- One of two pivots on which a hydraulic damper rocks between the cheeks of a knee frame.
- Datum: the flat side of the damper's aluminium block, on the pivot axis.
- Outward: a lined bush of 12 mm bore, from 0.2 to 7.2 mm, in the cheek. The pivot goes in and comes out through this bush, with the damper already in place.
- Inward: solid aluminium for 14.8 mm, then the oil bore at 140 bar; at least 2.5 mm must remain. The nearest drilled oil way passes 6.2 mm from the axis.
- Load: the damper's 5.32 kN is shared by two pivots, so 2.66 kN across the axis, at every hard braking.
- Motion: rocks by about 4 degrees each step, and by 15 over the knee's whole range.
- Sweat and rain.
- 600 a year.

Since it must pass a 12 mm bush, the pivot can have no head. It is a shoulder screw: a 12 mm journal, 7.5 mm long to cover the bush, with a 5 mm hexagon socket in its end. Stainless 420 is turned, hardened and ground, with 0.03 mm of play in the bush.

The load acts 3.7 mm from the block, a moment of 2.66 kN × 3.7 mm = 9.8 Nm. An M8 x 0.75 thread tightened to 12 Nm pulls the shoulder down with about 12 / (0.2 × 0.008) = 7.5 kN. That keeps the seat closed up to about 17 Nm, so the thread hardly feels the rocking load.

A 9 mm pilot, 1.5 mm long, centres the journal and takes the side force. The stud ends at 9.5 mm, which leaves room for the tap's run-out before the oil bore.

The part in build123d (millimetres):

```python
"""Trunnion. A shoulder screw: piloted and tightened in the valve block, it turns in the cheek's bush."""

import math
from build123d import *

LEAD_IN = 0.5
SMALL_LEAD = 0.3
DOWN = (0, 0, -1)


def tan(angle):
    return math.tan(math.radians(angle))


JOURNAL_D = 12
JOURNAL_PLAY = 0.03
TRUNNION_THREAD, TRUNNION_PITCH, TRUNNION_STUD, TRUNNION_PILOT, TRUNNION_PILOT_LENGTH = 8, 0.75, 9.5, 9, 1.5  # tightened to 12 N m on its shoulder
TRUNNION_LENGTH, TRUNNION_SOCKET, TRUNNION_SOCKET_DEPTH = 7.5, 5, 4


def half_section(points):
    """The half section (r, z) of a turned piece; a third number is the radius of the arc that leads to that point."""
    with BuildSketch(Plane.XZ) as sketch:
        with BuildLine():
            for a, b in zip(points, points[1:] + points[:1]):
                RadiusArc(a[:2], b[:2], b[2]) if len(b) > 2 else Line(a[:2], b[:2])
        make_face()
    return sketch.sketch


def turned(points):
    with BuildPart() as piece:
        revolve(half_section(points), Axis.Z)
    return piece.part


def hole(at, way, d, depth, lead=0.0, flat=False):
    """Cuts a hole from the piece in hand: drilled with its point, or flat-bottomed; lead is the chamfer at its mouth."""
    mouth = [(d / 2 + lead, 0), (d / 2, lead)] if lead else [(d / 2, 0)]
    add(Plane(at, z_dir=way) * turned([(0, 0), *mouth, (d / 2, depth), (0, depth + (0 if flat else d / 2 / tan(59)))]), mode=Mode.SUBTRACT)


def grooved(radius, groove):
    start, width, root = groove
    return [(radius, start), (root / 2, start), (root / 2, start + width), (radius, start + width)]


def plain_round(d, start, end, lead=LEAD_IN):
    return [(d / 2 - lead, start), (d / 2, start + lead), (d / 2, end - lead), (d / 2 - lead, end)]


TRUNNION_RELIEF = (-TRUNNION_PILOT_LENGTH - 1.3, 1.3, TRUNNION_THREAD - 1.4 * TRUNNION_PITCH)
TRUNNION_OUTSIDE = [*plain_round(TRUNNION_THREAD, -TRUNNION_STUD, 0, 0.6)[:2], *grooved(TRUNNION_THREAD / 2, TRUNNION_RELIEF)[:3],
                    *plain_round(TRUNNION_PILOT - JOURNAL_PLAY, -TRUNNION_PILOT_LENGTH, 0)[:2], ((TRUNNION_PILOT - JOURNAL_PLAY) / 2, 0),
                    *plain_round(JOURNAL_D - JOURNAL_PLAY, 0, TRUNNION_LENGTH, SMALL_LEAD)]


def hexagon_socket(top, flats, depth):
    with BuildSketch(Plane.XY.offset(top)) as hexagon:
        RegularPolygon(flats / 2, 6, major_radius=False)
    extrude(hexagon.sketch, -depth, mode=Mode.SUBTRACT)


with BuildPart() as pin:
    revolve(half_section([(0, -TRUNNION_STUD), *TRUNNION_OUTSIDE, (0, TRUNNION_LENGTH)]), Axis.Z)
    hole((0, 0, TRUNNION_LENGTH), DOWN, TRUNNION_SOCKET, TRUNNION_SOCKET_DEPTH + 1)
    hexagon_socket(TRUNNION_LENGTH, TRUNNION_SOCKET, TRUNNION_SOCKET_DEPTH)

result = pin.part
```
